- Joins the flat base of a phone stand to the column above it. Users take the joint apart by hand to put the column on a tripod.
- Datum: the top face of the base's ABS hub. The hub is 20 mm across there and 8.8 mm deep, and holds the piece for good.
- Above the datum it enters a brass 1/4-20 UNC nut whose thread runs from 0.1 to 6.1 mm. Nothing may reach higher than 6 mm.
- Hand tightening at 1 N m, which pulls with about 800 N. The piece may neither turn nor draw out of the hub.
- Indoor use, handled often.
- 100,000 a year.

Two things can go wrong here: the stud spins in the plastic, or it pulls through it. A hexagonal head 9 mm across flats and 2.6 mm thick stops the first. For the second, the head offers about 38 mm² beyond the 6.35 mm shank, so 800 N presses on the ABS with 21 MPa, about half its yield stress.

The stud is 9.6 mm long. With its foot 4.8 mm below the hub's face, 2.2 mm of plastic lies over the head and 4.8 mm of thread stands out. Less the 0.6 mm lead-in chamfer, that engages a little over three turns and stays clear of the 6 mm limit. The thread's stress area of about 20 mm² sees 40 MPa, which mild steel carries easily.

At this volume I cold head it from C10C wire and roll the thread. No metal is cut away, and the head's hexagon comes straight from the die. Nickel plating suits the handling.

The part in CadQuery (millimetres):

```python
"""Base stud. Its head's foot lies on z = 0 and its thread points up; the hub's top face, the datum, is at z = 4.8."""

import math
import cadquery as cq

TRIPOD_D = 6.35
SEAT_H = 8.8
STUD_AF, STUD_HEAD, STUD_Z, STUD_OUT = 9, 2.6, 4, 4.8
STUD_TOP = SEAT_H - STUD_Z + STUD_OUT


def make_base_stud():
    return (
        cq.Workplane("XY")
        .polygon(6, STUD_AF / math.cos(math.radians(30)))
        .extrude(STUD_HEAD)
        .faces(">Z")
        .workplane()
        .circle(TRIPOD_D / 2)
        .extrude(STUD_TOP - STUD_HEAD)
        .faces(">Z")
        .edges()
        .chamfer(0.6)
    )


result = make_base_stud()
```
